Hold a buoy's battery down on its tray. The battery is 98 mm wide and 95 mm high, each within 1 mm, weighs 3.7 kg and stands on 2 mm pads; a 3 g bounce lifts it with 110 N. A sponge cushion, 28 × 90 mm and 10 mm thick, lies on top and should be squeezed by about a third.

From the middle of the tray's top face, two M4 threads stand at ±64 mm across the battery's width, and the tray reaches ±77 mm there. Four posts beside the battery, 48 mm either way along its length, take sideways knocks, and a shelf lies 116 mm above the tray. The piece comes off with two screws at each battery change. The air is dry inside the housing, and 200 are needed yearly.

Two screws and a fixed squeeze suggest a rigid hat rather than a webbing strap, which would need tensioning by feel. It is laser-cut from 2 mm aluminium and folded four times with 2 mm inside radii.

Standing 105.8 mm high, it leaves 6.8 mm for the 10 mm cushion, which takes up the battery's 1 mm scatter and keeps pressing. That is 10 mm short of the shelf. The legs stand 99.6 mm apart inside, 0.8 mm clear of each side.

The strip is 30 mm wide, just covering the cushion. Taking the lift as spread over a 100 mm span, the crown sees 110 × 100 / 8 / (30 × 2² / 6) = 69 MPa, well under the alloy's yield of about 190 MPa. The feet end at ±73 mm, on the tray, with rounded corners and 4.5 mm holes for the M4 screws.

CAD program (CadQuery, mm):

```python
"""Battery strap."""

import cadquery as cq

CLEAR_M4 = 4.5
SHEET_T, SHEET_BEND, SHEET_CORNER = 2, 2, 4
BATTERY = (151, 98, 95)
BATTERY_PLAY = 0.8
STRAP_W, STRAP_L, STRAP_SCREWS, PAD, CUSHION_T, CUSHION_SQUEEZE = 30, 146, 128, (28, 90, 2), 10, 3.2
STRAP_H = PAD[2] + BATTERY[2] + CUSHION_T - CUSHION_SQUEEZE + SHEET_T
STRAP_SPAN = BATTERY[1] + 2 * (BATTERY_PLAY + SHEET_T)


def hat(length, span, height, width, t, bend):
    """A strip bent to a hat: the crown's outside on z = 0, the feet's at z = height."""
    a, b = span / 2, length / 2
    half = [(a, 0), (a, height - t), (b, height - t), (b, height), (a - t, height), (a - t, t)]

    def at_bend(edge):
        return abs(edge.Center().x) < a + t

    return (
        cq.Workplane("XZ")
        .polyline(half + [(-x, z) for x, z in reversed(half)])
        .close()
        .extrude(width / 2, both=True)
        .edges("|Y exc (<Z or >Z)")
        .filter(at_bend)
        .fillet(bend)
        .edges("|Y and (<Z or >Z)")
        .filter(at_bend)
        .fillet(bend + t)
    )


result = (
    hat(STRAP_L, STRAP_SPAN, STRAP_H, STRAP_W, SHEET_T, SHEET_BEND)
    .edges("|Z and (<X or >X)")
    .fillet(SHEET_CORNER)
    .faces(">Z")
    .workplane(origin=(0, 0, STRAP_H))
    .rarray(STRAP_SCREWS, 1, 2, 1)
    .hole(CLEAR_M4)
)
```
